- Lifts the hinged arm of a forearm orthosis once its latch is released.
- Torque on the arm: at least 150 N mm shut and 60 N mm after 49° of opening.
- Datum: the hinge axis with the arm shut; x along the arm, y up, seen from the side on which opening is anticlockwise.
- Arbor on the arm: 11 mm in diameter, centred at (0.6, −0.8).
- The arm's bracket: two cheeks 5.0 mm apart, and a web whose underside is at y 6.1. The web takes the lifting force.
- Fixed post: 3.6 mm in diameter, at (−6.9, −13.2).
- The latch is open to sweat and rinsing.
- Opened several times a day; 2,000 pieces a year.

Between cheeks 5 mm apart, a torsion coil round the hinge is what fits. Wire of 1.1 mm with about 3¼ turns makes it 4.7 mm wide.

With the arm shut, the mean diameter is 13.2 mm. That leaves 12.1 mm inside for the 11 mm arbor, and the coil, hanging on the arbor's upper side, stays about 0.2 mm clear of the web. The rate is roughly 1.8 N mm per degree. Wound up by 92° when shut, it gives about 165 N mm; after 49° about 75 is left.

The program draws the spring wound up, as it sits with the arm shut. It must be made to its unloaded shape: 92° less is 3.0 turns, the same wire then lies at a mean diameter of 13.2 x 3.26 / 3.01 = 14.3 mm, and the legs point almost opposite ways, 178° apart. Made as drawn, it would not lift the arm at all.

This is hard work for the wire: 32 x 165 / (π x 1.1³) is about 1,260 MPa. Only hard-drawn spring wire bears that, and stainless 301 also stands the wet.

It is wound left-handed, so closing the arm winds the coil tighter. A 14 mm leg reaches down past the post, and a 7 mm leg lies under the web. Both are straight, so the spring drops in without hooking.

The part in build123d (millimetres):

```python
"""Opening spring, drawn with the arm shut and the coil wound up by 92°; this is not its unloaded shape.

The origin is on the coil's own axis, at (0.9, -1.3) from the hinge axis; x and y run as in the brief.
"""

import math
from functools import cache
from build123d import *

def sin(angle):
    return math.sin(math.radians(angle))


def cos(angle):
    return math.cos(math.radians(angle))


def polar(radius, angle):
    return Vector(radius * cos(angle), radius * sin(angle))


WEB_UNDER = 6.1
COIL_R = 6.6
COIL_WIRE = 1.1
COIL_PITCH = 1.11
COIL_TURNS = 3
COIL_LEG = 14
COIL_ARM = 7
COIL_LEG_ANGLE = -84
ARBOR_D = 11
ARBOR_SHIFT, COIL_HANG = 1, -56  # the arbor is bored off centre, so the coil hangs clear of the bracket's web, the way that its legs push it


def helical(place, radius, pitch, start, turns):
    """A coil about z of a place that runs clockwise from an angle."""
    return place * Rot(Z=start) * Edge.make_helix(pitch, pitch * turns, radius, lefthand=True)


COIL_MIDDLE = polar(ARBOR_SHIFT + COIL_R - (COIL_WIRE + ARBOR_D) / 2, COIL_HANG)  # the coil rests on its arbor
COIL_RISE = math.degrees(math.asin((WEB_UNDER - COIL_WIRE / 2 - COIL_R - COIL_MIDDLE.Y) / COIL_ARM))  # the upper leg's tip lies under the bracket's web
COIL_WRAP = 360 * COIL_TURNS + (COIL_LEG_ANGLE + 270) - (90 + COIL_RISE)


@cache
def coil_path():
    coil = helical(Pos(), COIL_R, COIL_PITCH, COIL_LEG_ANGLE - 90, COIL_WRAP / 360)
    legs = polar(COIL_LEG, COIL_LEG_ANGLE), polar(COIL_ARM, COIL_RISE)
    return [Edge.make_line(coil @ 0 + legs[0], coil @ 0), coil, Edge.make_line(coil @ 1, coil @ 1 + legs[1])]


with BuildPart() as spring:
    for edge in coil_path():
        with BuildSketch(Plane(edge @ 0, z_dir=edge % 0)):
            Circle(COIL_WIRE / 2)
        sweep(path=edge, is_frenet=edge.geom_type != GeomType.LINE)

result = spring.part
```
